A robot's power and signal cables plug into the end of a cast connector box. This panel closes the box's window and carries both sockets. Measure from the window's centre.

- Window: 78 mm wide, 112 mm high. The flat seat round it is 100 mm wide, and runs from 76 mm below the centre to 74 mm above.
- Power socket: flange 43 × 140 mm, 4.5 mm thick; body behind it 34 × 107 mm; four 4.5 mm holes at 32 × 130 mm.
- Signal socket: flange 35 mm square, 4.5 mm thick; barrel behind it 23.5 mm; four 4.5 mm holes at 27 × 27 mm.
- The sockets go on from outside, once the panel is in place.
- It bears a tug of 300 N on a cable, in dust and coolant splash.
- 400 a year.

The sockets go on from outside, so loose nuts are out: they must screw into the panel itself. I take 4 mm S235 sheet, which gives an M4 thread nearly six turns. M4 × 8 screws pass the 4.5 mm flanges and end 3.5 mm deep, so they hold on five turns and never touch the casting behind.

The outline is 100 × 148 mm with 6 mm corners. Side by side, the two flanges need 80 mm with a 2 mm gap. So the power opening, 35 × 108 mm, sits 15 mm left of centre, and the 24 mm signal hole 26 mm right of it. Both openings then fall inside the window.

Four 5.5 mm holes at 88 × 132 mm fix the panel, with their screw heads clear of the flanges. Everything is flat, so a laser cuts it in one pass. It must cut the eight thread holes at 3.3 mm: the model shows them at 4 mm, the thread's outside diameter, which would leave the tap no metal. Then the panel is tumbled and tapped.

Bare S235 rusts, so the panel is painted last, with its threads plugged. Metal on metal, the joint between panel and wall would let coolant in. So the panel is set on an unbroken bead of sealant round the window. Two of the signal socket's screw holes straddle the window's edge: the bead passes outside these, and inside the holes of the power socket and of the panel's own screws. Each socket's flange gets a bead of the same sealant round its opening, inside its screws. The signal socket's screw holes open into the box, so its screws are set in thread lock, which seals them.

The model, in CadQuery:

```python
"""Socket plate."""

import cadquery as cq


def corners(dx, dy, centre=(0, 0)):
    return [(centre[0] + i * dx, centre[1] + j * dy) for i, j in ((1, 1), (-1, 1), (-1, -1), (1, -1))]


CLEAR = {3: 3.4, 4: 4.5, 5: 5.5, 6: 6.6, 8: 9, 10: 11, 12: 13.5, 16: 17.5}
SOCKET_PLATE = (100, 148)  # painted, and set on a bead of sealant round the window
PANEL_T = 4
SOCKET_PLATE_BOLTS = corners(44, 66)
POWER_AT = (-15, 0)
POWER_CUT = (35, 108)
POWER_BOLTS = corners(16, 65, POWER_AT)
SIGNAL_AT = (26, 0)
SIGNAL_CUT = 24
SIGNAL_BOLTS = corners(13.5, 13.5, SIGNAL_AT)

power_window = (
    cq.Workplane("XY")
    .center(*POWER_AT)
    .rect(*POWER_CUT)
    .extrude(PANEL_T)
    .edges("|Z")
    .fillet(3)
)

plate = (
    cq.Workplane("XY")
    .box(*SOCKET_PLATE, PANEL_T, centered=(True, True, False))
    .edges("|Z")
    .fillet(6)
    .cut(power_window)
    .faces(">Z")
    .workplane(origin=(0, 0, 0))
    .pushPoints(SOCKET_PLATE_BOLTS)
    .hole(CLEAR[5])
    .pushPoints([SIGNAL_AT])
    .hole(SIGNAL_CUT)
    # tapped M4, drawn at the thread's outside diameter
    .pushPoints(POWER_BOLTS + SIGNAL_BOLTS)
    .hole(4)
)

result = plate
```
